Behind a small servomotor's case sits its control board, and behind that its brake. This cover encloses the first and carries the second. Datum: the motor's axis at the case's rear face; the port side is −y.

- Case: 56.4 mm square, its two corners on the +y side cut back to 19.4 mm; M2.5 threads, 7.5 mm deep, at y ±8, z ±24.5 mm.
- Board: reaches y −26 to +24 mm, z ±20 mm; screw heads up to 7.8 mm back. Its leads go out at −y, under another cover.
- A socket on the board, reaching 10.7 mm back, at y −21.3 to −23.3 mm, z −4 to +8 mm, is plugged from behind by a second board, at y −23.3 to −24.5 mm, z ±10 mm, whose front edge stands 11 mm back. Two brake leads pass beside the socket.
- Shaft: 6 mm, through to the brake.
- Brake: seats 12 mm back; three M2 on a 26 mm circle, one of them at +y; 0.15 N m.
- Two M4 screws with 7 mm heads go through lengthwise at y −23.57, z ±23.57 mm.
- 200 a year.

The brake needs a flat seat square to the shaft, so the cover is milled from 6061-T6 plate, in two set-ups. It repeats the case's outline, cut-back corners included, so the motor's screws and their key run straight past.

Inside, a room 50 × 42 mm and 9 mm deep clears the board's screw heads by 1.2 mm. It opens toward the ports through a mouth 35 mm wide, where the board reaches out and its leads leave. The remaining 3 mm wall takes the brake's M2 threads. Brake torque loads each by only 0.15/0.013/3 = 4 N.

A notch 21 mm wide in that wall lets the socket and the brake leads through and clears the second board's edge by 0.5 mm a side, and an 8 mm bore clears the shaft by 1 mm. The walls at ±z are 7.2 mm thick, because the M2.5 cover screws run down them with sunk heads. Two 7.4 mm bores pass the M4 screws and their heads.

The model, in CadQuery:

```python
"""Rear cover."""

import math
import cadquery as cq


def pair(y, z=0):
    return [(-y, z), (y, z)]


def four(y, z):
    return pair(y, -z) + pair(y, z)


def circle_of(count, r, start=0):
    return [(r * math.cos(a), r * math.sin(a)) for a in (math.radians(start + 360 * k / count) for k in range(count))]


NEMA_BOLTS = four(23.57, 23.57)
CASE_W = 56.4
CASE_R = 2
REBATE = 19.4
REBATE_R = 2
SCREW_WAY_D = 7.4  # on the port side, two mounting screws and their key go down these bores
SCREW_WAYS = [p for p in NEMA_BOLTS if p[0] < 0]
REAR_L = 12
REAR_WALL = 3
REAR_ROOM, REAR_ROOM_R, REAR_MOUTH, REAR_NOTCH_W, REAR_NOTCH_Y, REAR_BORE = (50, 42), 13, 35, 21, -17, 8
REAR_BOLTS = four(8, 24.5)
BRAKE_BOLTS = circle_of(3, 13)


def centred(w, h, r, at=(0, 0)):
    return cq.Sketch().rect(w, h).vertices().fillet(r).reset().moved(cq.Location((at[0], at[1], 0)))


def case():
    """The motor's square, with a rebate at each far corner for a mounting screw and its key."""
    rebates = (
        cq.Workplane("YZ")
        .placeSketch(*[centred(20, 20, REBATE_R, (REBATE + 10, z)) for z in (-REBATE - 10, REBATE + 10)])
        .extrude(REAR_L)
    )
    return cq.Workplane("YZ").placeSketch(centred(CASE_W, CASE_W, CASE_R)).extrude(REAR_L).cut(rebates)


room = cq.Workplane("YZ").placeSketch(centred(*REAR_ROOM, REAR_ROOM_R)).extrude(REAR_L - REAR_WALL)
mouth = cq.Workplane("YZ").center(-CASE_W / 2, 0).rect(CASE_W, REAR_MOUTH).extrude(REAR_L - REAR_WALL)
notch = (
    cq.Workplane("YZ")
    .placeSketch(centred(CASE_W + REAR_NOTCH_Y, REAR_NOTCH_W, 2, ((REAR_NOTCH_Y - CASE_W) / 2, 0)))
    .extrude(REAR_L)
)

result = (
    case()
    .cut(room)
    .cut(mouth)
    .cut(notch)
    .copyWorkplane(cq.Workplane("YZ", origin=(REAR_L, 0, 0)))
    .pushPoints([(0, 0)])
    .hole(REAR_BORE)
    .pushPoints(SCREW_WAYS)
    .hole(SCREW_WAY_D)
    .pushPoints(REAR_BOLTS)
    .cboreHole(2.9, 5, 2.7)
    .pushPoints(BRAKE_BOLTS)
    .hole(2)
)
```
